The rotor of a drone's outrunner motor needs a top that joins its magnet ring, its shaft and the propeller. Take the top of the upper bearing as zero. The bearing's inner ring, 11.5 mm across, carries this part; its outer ring and the seat round it stand still. The steel magnet ring is 76 mm outside and 72 mm inside, and its top edge lies at 2.5 mm; the magnets inside it end at zero. The coil ends rise to 2 mm, between 20 and 29.2 mm from the axis. The 7.99 mm shaft has a head that bears on the propeller seat at 9.5 mm, and the propeller hub takes two M3 screws 16 mm apart. It must pass 1.8 N m and 68 N of lift, run in balance and keep spray off the windings. Quantity: 1,800 a year.

Torque should go from ring to propeller without passing through the shaft, so the bell takes both directly. It is turned from 6061, since balance starts with all faces cut on one axis, and then anodised.

A 71.96 mm spigot, 2.5 mm deep, centres the magnet ring for bonding. The bore is 7.97 mm, 0.02 under the shaft, for a press. An 11 mm land round it rests on the bearing's inner ring alone.

The underside is hollowed out to 3.7 mm, which clears the coil ends by 1.7 mm and leaves a recess for balancing epoxy. The roof slopes from the 28 mm seat down to the rim. It is nearly 6 mm thick at the seat and about 2.4 mm near the edge, where it carries least. I leave it closed: vents would cool the coils but let in spray. The two M3 threads have 6.8 mm of metal.

CAD program (OpenSCAD, mm):

```openscad
// Bell. z runs up from the motor's mounting face: the top of the upper bearing, zero in the brief, is z = 21.5 here.

$fn = 192;
eps = 0.01;

CAN_D = 76;
BEARING = [8, 19, 6];
SHAFT_D = BEARING[0] - 0.01;  // a push fit by hand in the inner rings, which lie between bell and circlip
LEDGE_L = 9.5;
BEARING_Z = [0, BEARING[2] + LEDGE_L];
BELL_Z = BEARING_Z[1] + BEARING[2];
RING_TOP = 24;
RING_BORE = 72;
RIM_Z = 27;
RIM_EDGE = 0.8;
SEAT_Z = 31;
SEAT_D = 28;
BELL_RECESS = [[5.5, 34.5, 24.2], [12, 34.5, 25.2]];  // from radius, to radius, ceiling
HUB_SCREW_R = 8;

// Half the section of a turned piece, from corners [diameter, z].
module steps(rings) {
    polygon([for (ring = rings) [ring[0] / 2, ring[1]]]);
}

SPIGOT_OD = RING_BORE - 0.04;  // bonded
BELL_PROFILE = [
    [SPIGOT_OD - 0.8, BELL_Z],
    [SPIGOT_OD, BELL_Z + 0.4],
    [SPIGOT_OD, RING_TOP],
    [CAN_D, RING_TOP],
    [CAN_D, RIM_Z - RIM_EDGE],
    [CAN_D - 2 * RIM_EDGE, RIM_Z + 0.2],
    [SEAT_D, SEAT_Z]
];
BELL_BORE = SHAFT_D - 0.02;

// balanced with epoxy in its recess, once ring and magnets are bonded
module bell() {
    difference() {
        rotate_extrude()
            difference() {
                steps(concat(BELL_PROFILE, [
                    [BELL_BORE + 0.6, SEAT_Z],
                    [BELL_BORE, SEAT_Z - 0.3],
                    [BELL_BORE, BELL_Z]
                ]));
                for (recess = BELL_RECESS)
                    translate([recess[0], BELL_Z - eps])
                        square([recess[1] - recess[0], recess[2] - BELL_Z + eps]);
            }
        for (y = [HUB_SCREW_R, -HUB_SCREW_R])
            translate([0, y, BELL_Z - 1])
                cylinder(r = 1.5, h = SEAT_Z - BELL_Z + 2);  // the propeller seat: two M3 at 16
    }
}

bell();
```
